We need a short pivot for a hot plate's lid hinge, four per unit and 2,000 a year.

It passes through two upright stainless sheets, each 2.5 mm thick with a 5.2 mm hole. Taking the outer sheet's outside face as zero, that sheet ends at 2.5 mm; a loose 2 mm washer with a 5.3 mm hole follows; the second sheet lies between 5 and 7.5 mm. The second sheet turns through 100° with the lid, some hundred times a day, and nobody will oil it.

A hard push on the open lid loads the two sheets against each other with up to 500 N, across the pin. The pin must not work its way out, yet a technician has to be able to remove it with hand tools. It runs warm and meets solvent vapour. There is free space at both ends.

Stainless turning dry on stainless tends to gall, so the pin is phosphor bronze, turned from 8 mm bar.

The shank is 5 mm, with 0.2 mm of play in the holes. The sheets' centres are 5 mm apart, so 500 N bends the pin with 2,500 N·mm at most. Over a section modulus of 12.3 mm³ that is 204 MPa, which hard-drawn bronze bears.

An 8 mm head, 1.5 mm thick, stops it at the outer sheet. At the other end a groove takes a standard E-clip, which comes off with a screwdriver. The groove is 4 mm across and 0.8 mm wide and starts 8 mm from the head, half a millimetre beyond the second sheet. The hinge therefore isn't pinched, and the thinnest section lies outside the loaded length.

The pin is 11 mm long under the head, with a 0.3 mm chamfer to find the holes.

CAD program (CadQuery, mm):

```python
"""Hinge pin."""

import cadquery as cq

PIN_D = 5
PIN_L = 11
PIN_HEAD_D = 8
PIN_HEAD_H = 1.5
GROOVE_D, GROOVE_W, GROOVE_Z = 4, 0.8, 8  # DIN 6799 4


def make_ring(d, bore, height):
    return cq.Workplane("XY").circle(d / 2).circle(bore / 2).extrude(height)


pin = (
    cq.Workplane("XY")
    .circle(PIN_D / 2)
    .extrude(PIN_L)
    .faces(">Z")
    .edges()
    .chamfer(0.3)
)
head = cq.Workplane("XY").circle(PIN_HEAD_D / 2).extrude(-PIN_HEAD_H)
groove = make_ring(PIN_HEAD_D, GROOVE_D, GROOVE_W).translate((0, 0, GROOVE_Z))

result = pin.union(head).cut(groove)
```
